Liquid sample enters a rotary evaporator through a glass valve at the top of its condenser and has to reach the flask at the bottom without mixing with the condensate on the way. The line starts in the valve's 5.9 mm socket, 13 mm deep; measured from that socket's floor it passes down the 25 mm core of a cooling coil, enters a turning glass vapour tube of 16 mm bore at 329 mm, and leaves it at 560 mm inside the flask's neck, all on a slope of 19 to 29 degrees. It is pulled out with the valve for cleaning, touches acetone and ethanol under vacuum, may rub on glass turning at up to 250 rpm, and 1,000 pieces a year are required.

A plain length of PTFE tube does this job. PTFE withstands both solvents, bends aside when the valve is drawn out, and slides on the turning glass where the line sags onto it. It is standard extruded tube, cut to length.

The outside is 6 mm, so it pushes 0.1 mm tight into the valve's 5.9 mm socket and needs no clip.

The line shares the 16 mm vapour tube with the vapour going the other way. At 6 mm it takes 28 of 201 mm² and leaves 86% of the passage open. The 1 mm wall leaves a 4 mm bore for the sample.

It is 567 mm long, starts 1 mm off the socket's floor and ends 8 mm beyond the vapour tube. Liquid then drops into the flask and does not run over the end of the ground joint.

The model, in FreeCAD:

```python
"""Feed tube. z runs down the line; the floor of the valve's socket is at z = -433."""

import FreeCAD as App
import Part
from FreeCAD import Vector

FEED_D, FEED_WALL, FEED_START, FEED_END = 6, 1, -432, 135

outside = FEED_D
bore = FEED_D - 2 * FEED_WALL
z0 = FEED_START
z1 = FEED_END

base = Vector(0, 0, z0)
tube = Part.makeCylinder(outside / 2, z1 - z0, base)
result = tube.cut(Part.makeCylinder(bore / 2, z1 - z0, base))
Part.show(result)
```
